This lid closes a wall-mounted fibre box outdoors (IP65, sun, -40 to +60 °C). Datum: middle of the box's mounting face, z outward.

The base's rim is flat at z 45, 218 x 294 mm with 16 mm corners. A tongue 2.8 mm wide runs with its middle 3.95 mm inside the rim's edge, top at z 47.9. Between the tongue and the lid goes a sponge cord 5 wide and 7 high, to be squeezed 25 to 40%; it pushes with about 170 N.

Two 4 mm hinge pins lie along y at x 120, z 40, from y 78 to 124 on each side, tight in the base's knuckles, which are 3 mm thick with their middles at y ±90.8, ±101.7, ±108.3 and ±119.2. The lid must open 120 degrees or more. Opposite, two latch levers, 99 mm wide at y ±71, reach in to x -57 and press down with round heels (R2.5) at x -99.8, z 58.5, 45 N each. A lever has six heels, 14 mm apart. Its link pulls it from a pin at x -98, z 66 toward one in the base at x -104.5, z 18.5. Two barbs on each lever, 9 mm wide and 14 mm to either side of its middle, reach to x -84.2 at z 63.5 and must catch in the lid, to keep the lever shut against knocks. An M5 captive bolt at x -114.5, y 0, with an 8 mm hexagon head 3.5 mm high on a 0.5 mm washer, locks into a nut at z 41; pliers mustn't reach it. A threaded insert 6 mm across and 6 mm long, heat-set in the lid under the washer, keeps the bolt captive. Stay below z 100. We need 50,000 a year.

The gasket sets the rim. A groove 4.5 mm wide grips the 5 mm cord, and its roof at z 52.2 leaves 4.34 mm over the tongue, a squeeze of 38%. The outer lip then lands on the base and stops it there.

The lid is injection moulded in UV-stabilised PC-ABS, 2.8 mm thick, gated in the middle of the crown. The crown is curved and carries a grid of ribs 5 mm high inside, because a flat panel would bow more under the gasket. The ribs are 1.7 mm thick, about 60% of the wall, to limit sink marks.

Each lever lies in a recess with a sloping pocket for a finger. Its heel sits on a floor square to the latch's pull, behind a ridge that keeps it from sliding off.

Hinge holes are 4.3 mm, free on the pins, and the ribs' tails stop the lid at 140 degrees. The tightened bolt's head sits 5.5 mm below the mouth of a 14.2 mm shroud, which admits a socket but not common pliers.

CAD program (CadQuery, mm):

```python
"""Lid."""

from math import atan2, cos, degrees, radians, sin, tan
import cadquery as cq

WALL, DRAFT, RIB_DRAFT = 2.8, 1, 0.6
PIN_PLAY = 0.3
SEAM = 45
RIM_TOP = 55
TOP = 88
RIM_X = 109
RIM_Y = 147
RIM_R = 16
RIM = (2 * RIM_X, 2 * RIM_Y, RIM_R)
LIP, GROOVE, GROOVE_H, INNER_LIP = 1.7, 4.5, 5, 1.2
GROOVE_TOP = RIM_TOP - WALL
GROOVE_Z = GROOVE_TOP - GROOVE_H
LID_FOOT, LID_HEAD = (208.4, 278.8, 9), (202.8, 266.4, 3.5)
CROWN_R, EDGE_R = 736, 2.4
END_RIBS, END_RIB_PITCH, END_RIB_T = 12, 17, 2.8
END_RIB_EDGE = [(-134, TOP - 3), (-144.5, TOP - 11.5), (-148, 50)]  # (y, z) under the middle of the crown
FLUTE_W, FLUTE_DEPTH, FLUTE_PITCH, FLUTE_END = 1.8, 0.6, 10, 94
SHORT_FLUTE_START, SHORT_FLUTE_Y = -49.5, -111
GATE_D = 4
GRID_START, GRID_PITCH, GRID_T, GRID_H = -29, (36, 40), 1.7, 5
HINGE_X, HINGE_Z, HINGE_R, HINGE_RIB_ROOT = 120, 40, 10.5, (101, 78.5)
HINGE_RIBS, HINGE_PITCH, HINGE_T = 15, 17.5, 3
HINGE_PIN_D = 4
HINGE_PIN_L = 46
LID_OPEN = 140
HINGE_PIN_Y = (HINGE_RIBS - 3) / 2 * HINGE_PITCH
HINGE_PIN_START = HINGE_PIN_Y + HINGE_PITCH + HINGE_T / 2 - HINGE_PIN_L
LATCH_Y = (-71, 71)
LEVER_W = 99
LEVER_TIP = -57
LEVER_GAP = 0.3
PRY_W, PRY_ANGLE = 30, 39
LINK_RIBS = 7
LINK_PITCH = 14
RECESS_STEP, RECESS_FLOOR = -85, 77
LOW_PIN = (-104.5, 18.5)
TOP_PIN = (-98, 66)
HEEL_ARM = 7.7
HEEL_R = 2.5
PAST_CENTRE = 6
SNAP_X = -86.4
SNAP_YS = (-LINK_PITCH, LINK_PITCH)
SNAP_Z = 64.5
SNAP_W = 9
SNAP_REACH = 2.25
LEAN = degrees(atan2(TOP_PIN[0] - LOW_PIN[0], TOP_PIN[1] - LOW_PIN[1]))
HEEL = (TOP_PIN[0] - HEEL_ARM * sin(radians(LEAN + PAST_CENTRE)), TOP_PIN[1] - HEEL_ARM * cos(radians(LEAN + PAST_CENTRE)))
LOCK_X, EAR_R, EAR_JUT, SHROUD_R, SHROUD_BORE = -114.5, 9.1, 1.1, 8.7, 14.2
EAR_SEAM = 41
EAR_STEP = 58
SHROUD_TOP = 63.5
LOCK_D = 5
EAR_WALL = 2.2
EAR_SEAT = 54
NUT_D = 6
NUT_BOSS = 10.6
RETAINER_L = 6
MIDDLE = [(0, 0)]


def row(count, pitch, middle=0):
    return [middle + (i - (count - 1) / 2) * pitch for i in range(count)]


BAY_YS = row(LINK_RIBS - 1, LINK_PITCH)


def inset(size, by):
    if not isinstance(size, tuple):
        return size - 2 * by
    return (size[0] - 2 * by, size[1] - 2 * by, *(r - by for r in size[2:]))


def profile(size, places=MIDDLE):
    """Sketch of a size at each place: a diameter, (width, length) or (width, length, corner radius)."""
    sketch = cq.Sketch().push(places)
    if not isinstance(size, tuple):
        return sketch.circle(size / 2).reset()
    sketch = sketch.rect(size[0], size[1]).reset()
    if len(size) == 3:
        sketch = sketch.vertices().fillet(size[2]).reset()
    return sketch


def block(size, places, z0, z1, draft=DRAFT):
    """Drafted features that narrow from z0 to z1. size: a diameter, (width, length) or (width, length, corner radius)."""
    if draft < 0:
        size, z0, z1, draft = inset(size, abs(z1 - z0) * tan(radians(draft))), z1, z0, -draft
    way = 1 if z1 > z0 else -1
    plane = cq.Plane((0, 0, z0), (1, 0, 0), (0, 0, way))
    sketch = profile(size, [(x, way * y) for x, y in places])
    return cq.Workplane(plane).placeSketch(sketch).extrude(abs(z1 - z0), taper=draft)


def ring(outer, inner, z0, z1, draft=DRAFT):
    """A closed wall that thins from z0 to z1."""
    return block(outer, MIDDLE, z0, z1, draft).cut(block(inner, MIDDLE, z0, z1, -draft))


def along_y(part, ys):
    """Copies of a part at each y."""
    shape = part.val()
    return cq.Workplane(obj=cq.Compound.makeCompound([shape.translate(cq.Vector(0, y, 0)) for y in ys]))


def fins(outline, thick, z, ys):
    """Drafted plates of an XZ outline at each y, thickest at height z."""
    plate = block((4 * RIM_X, thick), MIDDLE, z, z - TOP / 2, RIB_DRAFT).union(
        block((4 * RIM_X, thick), MIDDLE, z, z + TOP / 2, RIB_DRAFT)
    )
    return along_y(plate.intersect(outline.extrude(thick, both=True)), ys)


def bore_y(d, x, z, y0, y1):
    """A round bar along Y at (x, z)."""
    return cq.Workplane("XZ", origin=(x, y0, z)).circle(d / 2).extrude(y0 - y1)


def ear(radius, z0, z1, draft=DRAFT, root=-102, jut=0):
    """The D-shaped section of the lock's ears, from its root at the wall."""
    return block((60, 2 * radius, radius - 0.2), [(LOCK_X - jut - radius + 30, 0)], z0, z1, draft).intersect(
        block((80, 40), [(root - 40, 0)], z0, z1, draft)
    )


def crown(depth):
    return bore_y(2 * (CROWN_R - depth), 0, TOP - CROWN_R, -2 * RIM_Y, 2 * RIM_Y)


def dome(depth):
    """The crowned shape of the lid, so far under its skin."""
    foot, head = profile(inset(LID_FOOT, depth)), profile(inset(LID_HEAD, depth))
    return (
        cq.Workplane(origin=(0, 0, GROOVE_TOP))
        .placeSketch(foot, head.moved(cq.Location(cq.Vector(0, 0, TOP + 0.5 - GROOVE_TOP))))
        .loft(ruled=True)
        .intersect(crown(depth))
        .faces(">Z")
        .edges()
        .fillet(max(EDGE_R - depth, 0.8))
    )


def recesses(grow):
    """The levers' recesses with their pry pockets, grown by a wall for the inside."""
    end, low, high = LEVER_TIP + LEVER_GAP, RECESS_FLOOR - grow, TOP + 2

    def pry(z):
        return 2.5 + grow + (z - low) / tan(radians(PRY_ANGLE)), PRY_W + 2 * grow + (z - TOP) / 20

    pocket = (
        cq.Workplane(origin=(end - 2, 0, low))
        .rect(*pry(low), centered=(False, True))
        .workplane(offset=high - low)
        .rect(*pry(high), centered=(False, True))
        .loft(ruled=True)
    )
    recess = (
        block((80, LEVER_W + 2 * (LEVER_GAP + grow)), [(end + grow - 40, 0)], RIM_TOP - grow, high, -RIB_DRAFT)
        .cut(block((80, 2 * LEVER_W), [(RECESS_STEP + grow + 40, 0)], low, SEAM, -2))
        .union(pocket)
    )
    return along_y(recess, LATCH_Y)


def end_ribs():
    """Ribs on the end skirts, bevelled along the crown."""
    start = (0, END_RIB_EDGE[0][1])
    bevel = (
        cq.Sketch()
        .polygon([start, *END_RIB_EDGE, (0, END_RIB_EDGE[-1][1]), start])
        .vertices(">>X[1]")
        .fillet(10)
        .reset()
    )
    skirt = cq.Workplane("YZ").placeSketch(bevel).revolve(360, (0, TOP - CROWN_R, 0), (1, TOP - CROWN_R, 0))
    return (
        block((END_RIB_T, 16), [(x, 8.2 - RIM_Y) for x in row(END_RIBS, END_RIB_PITCH)], RIM_TOP, TOP, RIB_DRAFT)
        .intersect(skirt)
        .mirror("XZ", union=True)  # the far end
    )


def lid_body():
    """The outside of the lid."""
    body = dome(0).union(block(RIM, MIDDLE, SEAM, RIM_TOP)).cut(recesses(0))

    # flutes across the crown
    for start, ys in ((-FLUTE_END, row(4, FLUTE_PITCH)), (SHORT_FLUTE_START, row(3, FLUTE_PITCH, SHORT_FLUTE_Y))):
        flutes = block((FLUTE_END - start, FLUTE_W, 0.8), [((start + FLUTE_END) / 2, y) for y in ys], TOP - 8, TOP + 1, 0)
        body = body.cut(flutes.cut(crown(FLUTE_DEPTH)))
    body = body.cut(ring(GATE_D + 1.5, GATE_D, TOP, TOP - 0.3, 10))

    # lock ear and shroud
    lock = (
        ear(EAR_R, SEAM, EAR_STEP, jut=EAR_JUT)
        .union(ear(EAR_R, SEAM, EAR_SEAM, root=-RIM_X - 0.4, jut=EAR_JUT))
        .union(ear(SHROUD_R, EAR_STEP, SHROUD_TOP))
    )
    # the shroud's bore, and the crescent that cores out its neck
    bore = (
        block((5, 13.6, 1.5), [(-LID_FOOT[0] / 2 - 2.4, 0)], SHROUD_TOP, RIM_TOP)
        .cut(block(SHROUD_BORE + 2.6, [(LOCK_X, 0)], SHROUD_TOP, RIM_TOP, -DRAFT))
        .union(block(SHROUD_BORE, [(LOCK_X, 0)], SHROUD_TOP, EAR_SEAT))
        .union(block(NUT_D, [(LOCK_X, 0)], EAR_SEAT, EAR_SEAT - RETAINER_L, 0))
    )
    body = body.union(lock).cut(bore)

    # Seats for the levers' heels: a floor square to the links' pull, behind a ridge
    x, z = HEEL
    slope, floor = tan(radians(LEAN)), z - HEEL_R / cos(radians(LEAN))
    seat = (
        cq.Workplane("XZ")
        .moveTo(x - 5.8, RIM_TOP - 1)
        .lineTo(x - 5.3, z + 0.2)
        .lineTo(x - HEEL_R - 0.06, z + 0.2)
        .lineTo(x - HEEL_R, floor + HEEL_R * slope)
        .lineTo(x + (floor - RIM_TOP + 1) / slope, RIM_TOP - 1)
        .close()
    )
    body = body.union(fins(seat, 6, RIM_TOP, [y0 + y for y0 in LATCH_Y for y in BAY_YS]))

    # Hinge ribs; their tails meet the base's rim when the lid is open
    turn = radians(LID_OPEN - 8.5)
    tail, tip = [(HINGE_X - r * cos(turn), HINGE_Z - r * sin(turn)) for r in (HINGE_R, HINGE_R + 3)]
    nose, inner = (HINGE_X + HINGE_R + 0.3, SEAM), (HINGE_X - HINGE_R, HINGE_Z)
    rib = (
        cq.Workplane("XZ")
        .moveTo(*HINGE_RIB_ROOT)
        .radiusArc(nose, 62)
        .lineTo(HINGE_X + HINGE_R, HINGE_Z - 8)
        .lineTo(*tip)
        .lineTo(*tail)
        .radiusArc(inner, HINGE_R)
        .lineTo(RIM_X + 0.3, SEAM)
        .lineTo(HINGE_RIB_ROOT[0], SEAM)
        .close()
    )
    body = body.union(fins(rib, HINGE_T, SEAM, row(HINGE_RIBS, HINGE_PITCH)))
    return body.union(end_ribs())


def snap_notches():
    """The notches in the recesses' walls for the levers' barbs, with the way to them."""
    return (
        cq.Workplane("YZ", origin=(SNAP_X + SNAP_REACH + 0.3, 0, SNAP_Z - 2))
        .pushPoints([(y, 0) for y in LATCH_Y])
        .rect(2 * SNAP_YS[1] + SNAP_W + 1.2, 4)
        .extrude(-RIM_X)
    )


# stiffening grid under the crown
grid = (
    block((GRID_T, 2 * RIM_Y), [(GRID_START + i * GRID_PITCH[0], 0) for i in range(4)], TOP, TOP - 20, RIB_DRAFT)
    .union(block((RIM_X - GRID_START, GRID_T), [((RIM_X + GRID_START) / 2, y) for y in row(6, GRID_PITCH[1])], TOP, TOP - 20, RIB_DRAFT))
    .cut(crown(WALL + GRID_H))
)

# the inside, with the gasket's groove
inside = (
    dome(WALL)
    .cut(recesses(WALL))
    .cut(grid)
    .union(block(inset(RIM, LIP), MIDDLE, SEAM, GROOVE_Z, 0))
    .union(block(inset(RIM, LIP + GROOVE + INNER_LIP), MIDDLE, GROOVE_Z, GROOVE_TOP, RIB_DRAFT))
    .union(ring(inset(RIM, LIP), inset(RIM, LIP + GROOVE), GROOVE_Z, GROOVE_TOP, RIB_DRAFT))
)

# the ear's hollow round the boss that stands on the nut; notches and hinge holes
hollow = (
    ear(EAR_R - EAR_WALL, EAR_SEAM, EAR_SEAT - WALL, root=-RIM_X - 0.2, jut=EAR_JUT)
    .cut(block(NUT_BOSS, [(LOCK_X + 0.3, 0)], EAR_SEAT - WALL, EAR_SEAM))
    .union(block(LOCK_D + 0.5, [(LOCK_X, 0)], EAR_SEAM, EAR_SEAT, 0))
)
lid = lid_body().cut(inside).cut(hollow).cut(snap_notches())
for side in (-1, 1):
    lid = lid.cut(bore_y(HINGE_PIN_D + PIN_PLAY, HINGE_X, HINGE_Z, side * HINGE_PIN_START, side * RIM_Y))

result = lid
```
